Soil and stones thrown forward by a tiller's rotor must be kept off the gearbox in front of it, by a shield under the tiller's cross beam, between end plates 1,096 mm apart. Measured rearward and up from the tiller's pivot axis, the beam's underside is at height 75 from 165 to 235, and the rotor's axis at (425, -114) with blades sweeping a 245 radius; a fixed chain casing of 110 radius surrounds the pivot between 122 and 171 mm right of the middle, and fixed frame plates reach out to 91 from it. The tiller swings 52° about the pivot, in wet soil, and 300 shields are wanted each year.

I use one strip of 3 mm S235 across the full 1,096 mm, cut by laser and bent on the brake. Its top flange lies flat under the beam for welding. The sheet then turns down and forward by 61°, and stays about 58 mm clear of the blades; the flange's rear edge is nearer, at 39 mm.

A free edge this long would flap and dent, so I turn the last 30 mm forward as a stiffening lip. The lip's edge comes to about 103 mm from the pivot. That passes the frame plates, but would strike the chain casing.

A notch 61 wide and 20 deep solves it. It leaves 6 mm on each side of the casing and about 4 mm beyond its radius. Casing and swing share one axis, so that gap stays the same at every height of the tiller.

The bends have a 3 mm inner radius, equal to the sheet. The panel is coated after forming.

The part in CadQuery (millimetres):

```python
"""Front panel. Its lip is notched for the chain's casing.

x runs rearward, y up, and z to the left from the middle. The tiller's pivot axis lies at x = 930, y = 415.
"""

import math
import cadquery as cq


def toward(centre, reach, angle):
    return centre[0] + reach * math.cos(math.radians(angle)), centre[1] + reach * math.sin(math.radians(angle))


def bearing_of(a, b):
    """The angle at which b lies from a."""
    return math.degrees(math.atan2(b[1] - a[1], b[0] - a[0]))


CASE_BOSS = 122
SIDE_IN = 554
END_SHEET = 6
PANEL = 3
BEAM_HALF = SIDE_IN - END_SHEET
BEAM, BEAM_AT = (70, 70, 4), (1130, 525)
BEAM_FOOT = BEAM_AT[1] - BEAM[1] / 2
BEAM_FRONT = BEAM_AT[0] - BEAM[0] / 2
FRONT_PANEL = [(BEAM_AT[0] + 10, BEAM_FOOT - PANEL / 2), (BEAM_FRONT + 15, BEAM_FOOT - PANEL / 2), (1040, 362), (1012, 352)]
CASING_WIDE = 43
CASING_FACE = CASE_BOSS + CASING_WIDE + 2 * PANEL


def strip(path, thickness, radius, half):
    """A sheet that is bent along its whole width; its middle follows path, and radius is the bends' inner one."""
    ways = [bearing_of(a, b) for a, b in zip(path, path[1:])]
    faces, bends = [], []
    for hand in (1, -1):
        faces.append([])
        for point, before, after in zip(path, ways[:1] + ways, ways + ways[-1:]):
            bend = (after - before + 180) % 360 - 180
            corner = toward(point, thickness / 2 / math.cos(math.radians(bend / 2)), before + bend / 2 + 90 * hand)
            faces[-1].append(corner)
            if bend:
                bends.append((corner, radius + thickness * (bend * hand < 0)))
    sheet = (
        cq.Workplane("XY", origin=(0, 0, -half))
        .polyline(faces[1] + faces[0][::-1])
        .close()
        .extrude(2 * half)
    )
    for corner, rounding in bends:
        sheet = sheet.edges(cq.selectors.NearestToPointSelector((*corner, 0))).fillet(rounding)
    return sheet


# the notch runs along the lip, from 1 before its edge to 20 behind it
edge, fold = FRONT_PANEL[-1], FRONT_PANEL[-2]
lip = (
    cq.Workplane(cq.Plane(
        origin=(*edge, -CASING_FACE - 6),
        xDir=(fold[0] - edge[0], fold[1] - edge[1], 0),
        normal=(0, 0, 1),
    ))
    .center((20 - 1) / 2, 0)
    .rect(20 + 1, 2 * 4)
    .extrude(CASING_FACE - CASE_BOSS + 12)
)

result = strip(FRONT_PANEL, PANEL, PANEL, BEAM_HALF).cut(lip)
```
